- Back half of a motor driver's case in a rover's channel; it also guides the battery's plug home.
- Datum: a is measured from the plug's mating plane toward the battery, h from the floor, x from the channel's middle.
- Board, on edge: 149 × 42 × 1.6 mm, from a = −1.5 and h = 1.5; back at x = −6.75, needing 3 mm for pins. Holes (a, h): (−5, 29), (−71.25, 40), (−147, 5), (−147, 40), for 2.2 mm screws from behind into the cover, with heads 4.2 mm wide and 1.8 mm high.
- Floor: 2.29 mm thick, with 3.6 mm holes at (a, x): (8.4, 13.5), (−18.5, −13.5), (−113.8, −13.5), (−12, −6.9), (−131.5, −6.9). Screws are 2.9 × 9.5 mm, from below.
- Battery nose: 15 × 25.5 mm, centred at x = 0 and h = 13.75, stopping at a = 1. Its plug is 20.9 × 10.3 mm.
- Room: to x = −12.7, and to 16.7 either side within 10 mm of the floor's holes at x = ±13.5.
- Plugging pushes along a. 300 a year.

Board tray, feet and plug guide point in three directions, and only 300 are needed, so one sintered PA12 piece avoids a complicated mould.

The tray is 152 × 45 mm with 1 mm walls. The board rests on a 1.5 mm ledge and four 5.2 mm pillars, with 3 mm free behind it. The back reaches x = −10.75, 1.95 mm inside the limit, but on a flat back the screws' heads would take 1.8 mm of that. The 0.15 mm left would be less than sintering can hold (about 0.3 mm), so each of the four screw holes has a recess in the back, 5 mm wide and 0.5 mm deep, which leaves 0.65 mm behind the heads. The recesses lie under the pillars, so each head still bears on 3.5 mm of PA12.

Three 9 mm high feet take the floor screws, which enter them by 7.2 mm. Two 3.3 mm pegs drop into the other floor holes and help to take the push of plugging in. They are 2 mm long, so they don't stand out below the floor.

An arch, 14 mm long with 1.5 mm walls, surrounds the battery's nose with 0.25 mm at the sides and top. It lines the plug up and stops it from lifting; the floor closes the underside.

The part in CadQuery (millimetres):

```python
"""Driver base. Its X is a, its Y is h and its Z is x + 6.75, so the board lies on its ledge at z = 0. The arch guides the battery's nose, and holds it down."""

import math
import cadquery as cq

LEAD_IN = 0.3
HUB_PITCH = 19.05
SMALL_PATTERN, LARGE_PATTERN = 19.56, 38.1
SMALL_STEP = SMALL_PATTERN / 2 * math.sin(math.radians(45))
LARGE_STEP = LARGE_PATTERN / 2 * math.sin(math.radians(45))
XT90 = (20.9, 10.3, 20, 10.9, 12)
PRINT_WALL, PRINT_PLAY = 1, 0.25
BATTERY_H = 25
PACK_H = BATTERY_H + 2 * (PRINT_PLAY + PRINT_WALL)
NOSE_W = 15
NOSE_H = 25.5
NOSE_CORNER = 2
MATE_Y = -14
CASE_L = 152
CASE_H = 45
CASE_CORNER = 3
UNDER_BOARD = 3
LEDGE = 1.5
BOARD_T = 1.6
BOARD_HOLE = 2.5
PILLAR_D = 5.2
HEAD_RECESS_D, HEAD_RECESS_DEPTH = 5, 0.5  # keeps the case screws' heads inside the limit
BOARD_X = -BOARD_T - XT90[1] / 2
BOARD_HOLES = [(-5, 29), (-71.25, 40), (-147, 5), (-147, 40)]
FOOT_SCREW = (2.9, 9.5, 5.5, 2.4)
FEET = [(LARGE_STEP, LARGE_STEP - HUB_PITCH), (-LARGE_STEP, -HUB_PITCH - LARGE_STEP), (-LARGE_STEP, -6 * HUB_PITCH - LARGE_STEP)]  # this and the pegs: holes of the floor
PEGS = [(-SMALL_STEP, -HUB_PITCH - SMALL_STEP), (-SMALL_STEP, -8 * HUB_PITCH + SMALL_STEP)]
FOOT_D, FOOT_H, PEG_D, PEG_L, GUIDE_ARCH_L, GUIDE_ARCH_T = 6, 9, 3.3, 2, 14, 1.5


def case_block(bottom, height, inset=0):
    return (
        cq.Workplane("XY", origin=(-CASE_L / 2, CASE_H / 2, bottom))
        .rect(CASE_L - 2 * inset, CASE_H - 2 * inset)
        .extrude(height)
        .edges("|Z")
        .fillet(max(CASE_CORNER - inset, 0.5))
    )


def on_floor(holes):
    """Points (X, Z) on the channel's floor, at holes given as (x, a - 14)."""
    return [(y - MATE_Y, x - BOARD_X) for x, y in holes]


back = -UNDER_BOARD - PRINT_WALL
mouth = cq.Plane(origin=(0, PACK_H / 2, -BOARD_X), xDir=(0, 0, -1), normal=(1, 0, 0))
room_w, room_h = NOSE_W + 2 * PRINT_PLAY, NOSE_H + 2 * PRINT_PLAY
arch_h = (PACK_H + room_h) / 2 + GUIDE_ARCH_T

arch = (
    cq.Workplane(mouth)
    .center(0, (arch_h - PACK_H) / 2)
    .rect(room_w + 2 * GUIDE_ARCH_T, arch_h)
    .extrude(GUIDE_ARCH_L)
    .edges("|X and >Y")
    .fillet(NOSE_CORNER + GUIDE_ARCH_T)
)
base = case_block(back, BOARD_T - back).union(arch)

for x, z in on_floor(FEET):
    inward = -1 if z > 0 else 1
    post = cq.Workplane("XZ").center(x, z).circle(FOOT_D / 2).extrude(-FOOT_H)
    web = cq.Workplane("XZ").center(x, z + inward * FOOT_D / 2).rect(FOOT_D, FOOT_D).extrude(-FOOT_H)
    base = base.union(post.union(web))

base = base.cut(case_block(0, BOARD_T, PRINT_WALL))
base = base.cut(case_block(-UNDER_BOARD, UNDER_BOARD, PRINT_WALL + LEDGE))

pillars = cq.Workplane("XY").pushPoints(BOARD_HOLES).circle(PILLAR_D / 2).extrude(-UNDER_BOARD)
board_holes = (
    cq.Workplane("XY", origin=(0, 0, back - 1))
    .pushPoints(BOARD_HOLES)
    .circle(BOARD_HOLE / 2)
    .extrude(BOARD_T - back + 2)
)
head_recesses = (
    cq.Workplane("XY", origin=(0, 0, back))
    .pushPoints(BOARD_HOLES)
    .circle(HEAD_RECESS_D / 2)
    .extrude(HEAD_RECESS_DEPTH)
)
base = base.union(pillars).cut(board_holes).cut(head_recesses)

nose_room = (
    cq.Workplane(mouth)
    .workplane(offset=PRINT_WALL)
    .center(0, -room_h / 2)
    .rect(room_w, 2 * room_h)
    .extrude(GUIDE_ARCH_L)
    .edges("|X")
    .fillet(NOSE_CORNER)
)
connector_window = (
    cq.Workplane(mouth)
    .rect(XT90[1] + 2 * PRINT_PLAY, XT90[0] + 2 * PRINT_PLAY)
    .extrude(PRINT_WALL)
)
base = base.cut(nose_room).cut(connector_window)

foot_holes = cq.Workplane("XZ").pushPoints(on_floor(FEET)).circle(0.4 * FOOT_SCREW[0]).extrude(-FOOT_H)
base = base.cut(foot_holes)

for x, z in on_floor(PEGS):
    peg = cq.Solid.makeCone(PEG_D / 2, PEG_D / 2 - LEAD_IN, PEG_L, cq.Vector(x, 0, z), cq.Vector(0, -1, 0))
    base = base.union(cq.Workplane(obj=peg))

result = base
```
